This is the control knob of a griddle's gas valve: pushed in, then turned, by a cook with wet or greasy hands.

Datum: the panel's face on the stem's axis; z toward the cook (mm).

- Stem: 8 across, flat 2.5 from the axis and facing down at off, tip at z = 28.
- A bought spring clip, 0.4 thick, wraps the stem from z = 16 to 28 and bites into the knob.
- Motion: 2.5 inward; 180° anticlockwise from off, which is at the top.
- A fixed dial surrounds the knob: floor at z = 2, well 59 across, rim up to z = 8.
- Two screw heads, 8 across, stand on that floor up to z = 5.1, 14 above and below the axis.
- The setting must be visible at arm's length and felt by hand.
- Yearly quantity: 300,000.

Wet hands need something to push against, so two blocks 15 mm wide rise from the face, one above and one below the centre. The upper one carries a raised arrowhead and runs on down the rim, so the setting can be seen and felt. Sixty straight ribs round the rim add grip and still draw from the mould.

The body is 56 mm across and sweeps 58 with the upper block, inside the 59 mm well. Its back edge is at z = 5.5. Pushed by 2.5 it stops 1 mm above the dial's floor.

It is injection moulded in PA6-GF30, stiff enough for the D-shaped seat that carries the turning force. The back is cored to a 2.5 mm skirt, which clears the screw heads and avoids sink marks. Pockets core the blocks too. A 14 mm boss in the middle holds the seat, 12 mm deep and 0.4 mm larger all round than the stem to take the clip.

The model, in FreeCAD:

```python
"""Knob."""

import math

import FreeCAD as App
import Part
from FreeCAD import Vector

KNOB_D = 56
KNOB_BACK = 5.5
KNOB_FACE = 30.5
KNOB_WALL = 2.5
STEM_D = 8
STEM_FLAT = 2.5
STEM_TIP = 28
BOSS_D = 14
BOSS_END = 16
CLIP_T = 0.4

Z = Vector(0, 0, 1)


def turned(*points):
    """Body of revolution about z from its (radius, z) corners."""
    corners = [Vector(x, 0, z) for x, z in points]
    return Part.Face(Part.makePolygon(corners + corners[:1])).revolve(Vector(), Z, 360)


def stem_section(z, grown=0):
    radius, flat = STEM_D / 2 + grown, STEM_FLAT + grown
    x = math.sqrt(radius**2 - flat**2)
    left, right = Vector(-x, -flat, z), Vector(x, -flat, z)
    return Part.Wire([Part.makeLine(left, right), Part.Arc(right, Vector(0, radius, z), left).toShape()])


def polygon(z, *points):
    """Edges of a closed outline at height z."""
    corners = [Vector(x, y, z) for x, y in points]
    return Part.makePolygon(corners + corners[:1]).Edges


def drafted(foot, head):
    """Solid between two level outlines, with flat sides and conical corners."""
    faces = [Part.Face(Part.Wire(foot)), Part.Face(Part.Wire(head))]
    for low, high in zip(foot, head):
        a, b = [low.valueAt(p) for p in low.ParameterRange]
        c, d = [high.valueAt(p) for p in high.ParameterRange]
        if isinstance(low.Curve, Part.Circle):
            angle = math.degrees(low.LastParameter - low.FirstParameter)
            faces.append(Part.makeLine(a, c).revolve(low.Curve.Center, low.Curve.Axis, angle))
        else:
            faces.append(Part.Face(Part.makePolygon([a, b, d, c, a])))
    return Part.Solid(Part.Shell(faces))


def drafted_rect(x, y, width, length, z, height, taper):
    """Block centred on (x, y) that narrows upwards from z."""
    inset = height * math.tan(math.radians(taper))
    outlines = []
    for level, i in ((z, 0), (z + height, inset)):
        w, h = width / 2 - i, length / 2 - i
        outlines.append(polygon(level, (x - w, y - h), (x + w, y - h), (x + w, y + h), (x - w, y + h)))
    return drafted(*outlines)


r, field = KNOB_D / 2, KNOB_FACE - 1.5
under = field - 2
knob = turned((0, KNOB_BACK), (r, KNOB_BACK), (r - 0.6, KNOB_FACE - 2.5), (r - 2.5, KNOB_FACE), (r - 6.5, KNOB_FACE), (r - 8, field), (0, field))

# the rim's texture is straight ribs, which draw from the mould
rib = drafted_rect(r - 0.4, 0, 2, 1.7, KNOB_BACK, 17, 1.5)
knob = knob.multiFuse([rib.rotated(Vector(), Z, 6 * i) for i in range(60)])

# hatching
disc = Part.makeCylinder(r - 7, 1.1, Vector(0, 0, field))
hatching = []
for i in range(-4, 5):
    bar = Part.makeBox(1.6, KNOB_D, 1.1, Vector(4.5 * i - 0.8, -r, field))
    hatching.append(bar.common(disc).rotated(Vector(), Z, -35))
knob = knob.multiFuse(hatching)

# name bar
name_bar = Part.makeBox(KNOB_D, 11, 2, Vector(-r, -5.5, field)).common(Part.makeCylinder(r - 6, 2, Vector(0, 0, field)))
knob = knob.fuse(name_bar)

# its sunk strip
knob = knob.cut(Part.makeBox(2 * r - 16, 5.5, 0.6, Vector(8 - r, -2.75, field + 2 - 0.6)))

# the upper block runs on down the rim
height = KNOB_FACE - KNOB_BACK + 0.3
rim = Part.makeCone(r + 1, r + 1 - height * math.tan(math.radians(1)), height, Vector(0, 0, KNOB_BACK))
knob = knob.fuse(drafted_rect(0, r, 14, 8, KNOB_BACK, height, 1).common(rim))


# pointer blocks
def pointer_section(z, inset=0):
    """Outline with rounded inner corners; its outer end lies beyond the rim."""
    x, y, end, radius = 7.5 - inset, 9 + inset, r + 3, 2 - inset
    d = radius * (1 - math.sqrt(0.5))
    a, b = Vector(x, end, z), Vector(-x, end, z)
    c, e = Vector(-x, y + radius, z), Vector(-x + radius, y, z)
    f, g = Vector(x - radius, y, z), Vector(x, y + radius, z)
    return [
        Part.makeLine(a, b),
        Part.makeLine(b, c),
        Part.Arc(c, Vector(-x + d, y + d, z), e).toShape(),
        Part.makeLine(e, f),
        Part.Arc(f, Vector(x - d, y + d, z), g).toShape(),
        Part.makeLine(g, a),
    ]


inset = 6.5 * math.tan(math.radians(4))
block = drafted(pointer_section(KNOB_FACE - 3), pointer_section(KNOB_FACE + 3.5, inset))
block = block.common(Part.makeCone(r - 0.65, r - 0.65 - inset, 6.5, Vector(0, 0, KNOB_FACE - 3)))
knob = knob.multiFuse([block, block.mirror(Vector(), Vector(0, 1, 0))])
for s in (-1, 1):
    corners = [
        Vector(-10, s * (r - 9), KNOB_FACE + 3.6),
        Vector(-10, s * r, KNOB_FACE + 0.5),
        Vector(-10, s * r, KNOB_FACE + 4),
    ]
    slope = Part.Face(Part.makePolygon(corners + corners[:1])).extrude(Vector(20, 0, 0))
    knob = knob.cut(slope)

# the upper block's mark is a plain arrowhead
inset = 0.8 * math.tan(math.radians(10))
base, tip = 10.5, r - 9.5
top_base = base + inset
top_tip = tip - inset * math.hypot(4.5, tip - base) / 4.5
top_x = 4.5 * (top_tip - top_base) / (tip - base)
arrowhead = drafted(
    polygon(KNOB_FACE + 3.5, (-4.5, base), (4.5, base), (0, tip)),
    polygon(KNOB_FACE + 4.3, (-top_x, top_base), (top_x, top_base), (0, top_tip)),
)
knob = knob.fuse(arrowhead)

# cored back, with a boss
knob = knob.cut(
    turned((0, KNOB_BACK), (r - KNOB_WALL, KNOB_BACK), (r - KNOB_WALL - 0.6, under - 1), (r - KNOB_WALL - 1.6, under), (BOSS_D / 2 + 1, under),
           (BOSS_D / 2 + 0.2, under - 0.8), (BOSS_D / 2, BOSS_END), (0, BOSS_END))
)
for length, depth in ((12, 2.5), (8, 4.5)):
    for s in (-1, 1):
        knob = knob.cut(drafted_rect(0, s * (22.4 + length) / 2, 9, length, under, depth, 3))

# D seat of the clip, with half a degree of draft
draft = (STEM_TIP - BOSS_END) * math.tan(math.radians(0.5))
seat = Part.makeLoft([stem_section(STEM_TIP, CLIP_T), stem_section(BOSS_END, CLIP_T + draft)], True)
knob = knob.cut(seat)

result = knob.removeSplitter()
Part.show(result)
```
